An electronics bay under a vehicle is a folded aluminium trough, open at both ends. A flat shelf closes its top. Each end is closed by a flat, screwed-on aluminium cover. We need something on the inside of the cover that carries a seal into the mouth and presses it against the bay's walls all round.

The mouth is 156 mm wide and 133 mm high. Its lower corners have a radius of 2 mm. At the upper ones the trough's sides bend outward under the shelf with a radius of 4 mm, which leaves a groove there. The seal is a bought self-adhesive sponge strip, 6 mm wide and 4 mm thick, which closes well when squeezed by 1.2 mm. Circuit board and fuses start 10 mm inside the mouth, and hands must reach them when the cover is off. The only load is the sponge's push. There is spray outside. Two per vehicle: 200 a year.

The sponge needs a firm edge all round at the right distance from the walls. A flat ring does that, bonded to the cover so that no screw pierces it.

Squeezed by 1.2 mm, the 4 mm strip is 2.8 mm thick. The ring is therefore 2.8 mm smaller than the mouth on every side: 150.4 x 127.4 mm outside. Its thickness is 6 mm, the width of the strip, so the whole strip is backed, and 4 mm stays free before the board.

The ring alone doesn't close the corners. At the upper ones the strip can't fill the groove under the shelf, which is 4 mm wide and 4 mm high where it opens, so spray can pass. The groove's first 10 mm is therefore filled with sealant, flush with the side wall, and left to cure before the cover goes on. At the lower corners a strip bent round the ring has a gap of 3.6 mm and is squeezed by only 0.4 mm. The strip is laid in four lengths instead: the upper and lower ones run 4 mm past the ring at each end, and the side ones are butted between them. The upper and lower ones are thus 158.4 mm long in a mouth of 156 mm, so their ends too are squeezed by 1.2 mm and fill the corners.

The band is 10 mm wide, which gives the adhesive a good face and keeps the ring stiff against the sponge. The ring comes off with the cover, so it never narrows the way in.

It is laser cut from 6 mm 5052 plate with no bend and no machining. Being aluminium like the cover, it expands with it and doesn't strain the bond.

The model, in CadQuery:

```python
"""Seal frame. Bonded inside a cover, it enters the electrics bay and presses the foam against the bay's walls."""

import cadquery as cq

SHEET = 2
SHELF_Z = 240
BAY_HALF = 80
BAY_FLOOR = 105
SEAL_FRAME_T, SEAL_FRAME_W, FOAM_T, FOAM_SQUEEZE = 6, 10, 4, 1.2


def bay_mouth(inset):
    """The opening of the electrics bay, less inset all round."""
    return (
        cq.Sketch()
        .rect(2 * (BAY_HALF - SHEET - inset), SHELF_Z - BAY_FLOOR - SHEET - 2 * inset)
        .vertices()
        .fillet(max(1, 4 - inset))
        .reset()
    )


# The strip is laid round it in four lengths; the upper and lower ones run FOAM_T past it at each end
frame = cq.Workplane("XY").placeSketch(bay_mouth(FOAM_T - FOAM_SQUEEZE)).extrude(SEAL_FRAME_T)
frame = frame.cut(
    cq.Workplane("XY").placeSketch(bay_mouth(FOAM_T - FOAM_SQUEEZE + SEAL_FRAME_W)).extrude(SEAL_FRAME_T)
)

result = frame
```
